A 5 g radio module, 30 x 23 mm and wrapped in film, must be held at a 20 degree slope above the flat top of a quadcopter's flight board. Take as datum the point on the board under the module's centre, with one axis level and the other pointing uphill: the module's underside is 6.6 mm above the board there. Soldered pins stand up from the board on the downhill side, the nearest at (-1.1, -3.3) and (-2.9, -2.4) mm along and uphill. Heavy landings reach about 22 g and the motors add vibration; 20 supports are needed a year.

Foam suits this support because it damps vibration, weighs almost nothing and can be glued to both the board and the film. The force is only 0.005 kg x 22 x 9.81 = 1.1 N, so a small pad is enough.

The side profile is cut by laser from 8 mm foam sheet, which makes the slope part of the cut and needs no later trimming. The profile is 9 mm long. Its height rises from 6.2 mm to 9.5 mm, which follows the 20 degree underside and passes through 6.6 mm at the datum.

The wedge reaches only 1 mm downhill of the datum and 8 mm uphill. Placed from 1.5 mm before the datum to 6.5 mm past it along the level axis, it clears the soldered pins by more than 1.5 mm and sits flat on the board. The sloping face gives about 68 mm² for glue, so the landing load is under 0.02 MPa on average. The module's centre lies 3.3 mm downhill and 2.5 mm sideways of the middle of that face, however, so the corner nearest the datum sees 1.1/68 + 1.1 x 3.3/97 + 1.1 x 2.5/91 = about 0.08 MPa. A closed-cell foam such as EVA, bonded with contact adhesive, bears over 0.2 MPa, so the small pad still holds. The profile's corners are rounded by 0.5 mm.

The model, in FreeCAD:

```python
"""Radio wedge, drawn on its side: X runs uphill from the datum, Y up from the board, and Z along the level axis from 1.5 mm before the datum."""

import FreeCAD as App
import Part
from FreeCAD import Vector
from math import cos, radians, tan

PLATE_T = 1
PCB_T = 1.6
ADAPTER_GAP = 3
ADAPTER_Z = PLATE_T + ADAPTER_GAP
STANDOFF_H = 7
FLIGHT_Z = ADAPTER_Z + PCB_T + STANDOFF_H
FLIGHT_TOP = FLIGHT_Z + PCB_T
FILM_T = 0.2
DATA_RADIO_AT = (8.5, -9.5, 21)
DATA_RADIO_LEAN = 20
WEDGE_W = 8
WEDGE_FROM = -1
WEDGE_TO = 8

lean = radians(DATA_RADIO_LEAN)
low, high = (DATA_RADIO_AT[2] - FLIGHT_TOP - FILM_T / cos(lean) + end * tan(lean) for end in (WEDGE_FROM, WEDGE_TO))
corners = [
    Vector(WEDGE_FROM, 0, 0),
    Vector(WEDGE_TO, 0, 0),
    Vector(WEDGE_TO, high, 0),
    Vector(WEDGE_FROM, low, 0),
]
outline = Part.Face(Part.makePolygon(corners + corners[:1]))
wedge = outline.extrude(Vector(0, 0, WEDGE_W))
wedge = wedge.makeFillet(0.5, [e for e in wedge.Edges if e.BoundBox.ZLength > WEDGE_W / 2])

result = wedge
Part.show(result)
```
